Two of these uprights, one on each side, carry the lower arms of a scissor jack in an outdoor sculpture. Two are needed a year. Datum: centre of the base plate's upper face, y along the jack.

- Base plate: 3 mm steel, 140 mm long, 86 mm wide at its ends and narrower at the middle. Bolt heads 20 mm across and 4.5 mm high stand at y = ±54 on the centreline.
- Arm pivots: 8 mm rivets at y = ±16, 26 mm up. They close on bushes 38.6 mm long, which set the distance between the two uprights.
- The arms are 38 mm wide and swing outward from 80° to 42° above the horizontal.
- Worst load: 860 N at one pivot of one upright, when the drive stalls with the arms at 80°.
- The head above can hang to either side, so the upright must also resist sideways bending.

The upright must hold two pivots in line and stand firm sideways, on a plate that is bolted near its ends. I cut it from 2.5 mm S235 and bend it twice. At the rivet, 860 N / (8 × 2.5 mm) gives 43 MPa, so thicker sheet buys nothing.

A flat strip would be weak sideways. The middle 60 mm stays straight beside the arms, and both ends flare 27° outward as 42 mm wings. They widen the stance, pass outside the bolt heads and support the plate beyond the bolts. The upright is 38 mm high; the wings slope down to 6 mm at their tips, where they have least to carry.

A tab of 24 × 2.5 mm below places it in the plate for welding. The 8.2 mm pivot holes are drilled in line through both uprights after welding, so distortion cannot misalign them.

The part in CadQuery (millimetres):

```python
"""Foot cheek.

The origin lies on the base plate's upper face, in the middle of the sheet's thickness: 20.55 mm in x from the plate's centre.
The wings flare toward +x, away from the arms; the other upright is the same piece, turned half round.
"""

import math
import cadquery as cq

STEEL_T = 2.5
BEND_R = 2
PITCH_R = 16
RIVET_D = 8
PIVOT_PLAY = 0.2
FOOT_WAIST = 60
CHEEK_H, CHEEK_TIP, CHEEK_WING, CHEEK_FLARE, PIVOT_H = 38, 6, 42, 27, 26
CHEEK_TAB = (24, 2.5)
SIDES = (1, -1)


def polar(r, degrees):
    return r * math.cos(math.radians(degrees)), r * math.sin(math.radians(degrees))


WING = polar(CHEEK_WING, 90 - CHEEK_FLARE)

# One half of the bent sheet's section, with sharp bends: outer face, wing's end, inner face
half_t = STEEL_T / 2
miter = half_t * math.tan(math.radians(CHEEK_FLARE / 2))
across = polar(half_t, -CHEEK_FLARE)
tip = (WING[0], FOOT_WAIST / 2 + WING[1])
half = [
    (-half_t, FOOT_WAIST / 2 + miter),
    (tip[0] - across[0], tip[1] - across[1]),
    (tip[0] + across[0], tip[1] + across[1]),
    (half_t, FOOT_WAIST / 2 - miter),
]

cheek = (
    cq.Workplane("XY")
    .polyline(half + [(x, -y) for x, y in reversed(half)])
    .close()
    .extrude(CHEEK_H)
)
cheek = cheek.edges("|Z").edges(">>X[1]").fillet(BEND_R)
cheek = cheek.edges("|Z").edges("<X").fillet(BEND_R + STEEL_T)

tab = cq.Workplane("XY").box(STEEL_T, *CHEEK_TAB, centered=(True, True, False)).translate((0, 0, -CHEEK_TAB[1]))
cheek = cheek.union(tab)

for side in SIDES:
    wing_plane = cq.Plane(
        origin=(0, side * FOOT_WAIST / 2, 0),
        xDir=(WING[0], side * WING[1], 0),
        normal=(side * WING[1], -WING[0], 0),
    )
    slope = (
        cq.Workplane(wing_plane)
        .moveTo(3, CHEEK_H)
        .radiusArc((CHEEK_WING, CHEEK_TIP), 90)
        .lineTo(CHEEK_WING + 1, CHEEK_TIP)
        .lineTo(CHEEK_WING + 1, CHEEK_H)
        .close()
        .extrude(STEEL_T, both=True)
    )
    cheek = cheek.cut(slope)

pivots = (
    cq.Workplane("YZ")
    .pushPoints([(side * PITCH_R, PIVOT_H) for side in SIDES])
    .circle((RIVET_D + PIVOT_PLAY) / 2)
    .extrude(STEEL_T, both=True)
)

result = cheek.cut(pivots)
```
